The two folding blades of a toy drone's propeller need something to turn on between them and the motor. That is this part, 400,000 a year.

Datum: the motor's axis on top of its bell, z up. The bell is 18.5 mm across, aluminium, with air openings at y = ±5, each 3.8 mm along x by 7.5 mm along y, that should stay open. A 2 mm shaft stands up 4.5 mm in the middle. The blades pivot at x = ±5.2 on shoulder screws 2.4 mm thick, which seat directly on the bell and carry the blades' outward pull. Each blade has an eye 6.2 mm across, which must ride at z = 1.3 and turn freely. The blade can fold back by up to 130°, and 12 mm out from its pivot its trailing edge hangs 0.8 mm below the eye's underside.

Your part sees only the rocking of the eyes, from up to 0.6 N of lift on each blade, at up to 10,000 rpm on a warm motor.

Since the screws seat on metal, this is a bearing plate and not a structural hub, and it can be thin. It is moulded in glass-filled nylon, which stays flat on a warm motor and wears slowly under the eyes.

The plate is 1 mm thick: a bar that is 16.6 mm long and 6.2 mm wide and ends round under the eyes. At each pivot a pad 4.6 mm across rises to 1.3 mm. In flight the blade turns on this pad alone. Folded fully back, it passes just above the bar. On a 15.1 mm disc its trailing edge would meet the rim 0.2 to 0.3 mm below the plate's top and rub there.

The screws' shoulders pass through 2.54 mm holes and centre the plate, and the shaft has a 2.14 mm hole. The bar ends at y = ±3.1, but the bell's openings begin at y = ±1.25, so it covers their inner ends, and air reaches the windings through 19.9 of the 25.4 mm² of each. The disc, even with two slots, 5.5 by 2.6 mm, would leave only half of each opening free, 13.2 mm².

Before the part is made, the bar should narrow to 4.2 mm between x = ±1.9, where it passes the shaft; the model below doesn't yet. That keeps 1 mm of nylon on each side of the shaft's hole and leaves 23.5 mm² of each opening free.

The part in CadQuery (millimetres):

```python
"""Blade carrier."""

import cadquery as cq

SHAFT_D = 2
PIVOT_R = 5.2
CARRIER_T = 1.3
EYE_D = 6.2
PIVOT_D = 2.4

PIVOTS = [(PIVOT_R, 0), (-PIVOT_R, 0)]

carrier = (
    cq.Workplane("XY")
    .slot2D(2 * PIVOT_R + EYE_D, EYE_D)  # covers the inner ends of the bell's air openings
    .extrude(CARRIER_T - 0.3)
)
bosses = cq.Workplane("XY").pushPoints(PIVOTS).circle(2.3).extrude(CARRIER_T)
pivot_holes = cq.Workplane("XY").pushPoints(PIVOTS).circle(PIVOT_D / 2 + 0.07).extrude(3, both=True)
shaft_hole = cq.Workplane("XY").circle(SHAFT_D / 2 + 0.07).extrude(3, both=True)

result = carrier.union(bosses).cut(pivot_holes).cut(shaft_hole)
```
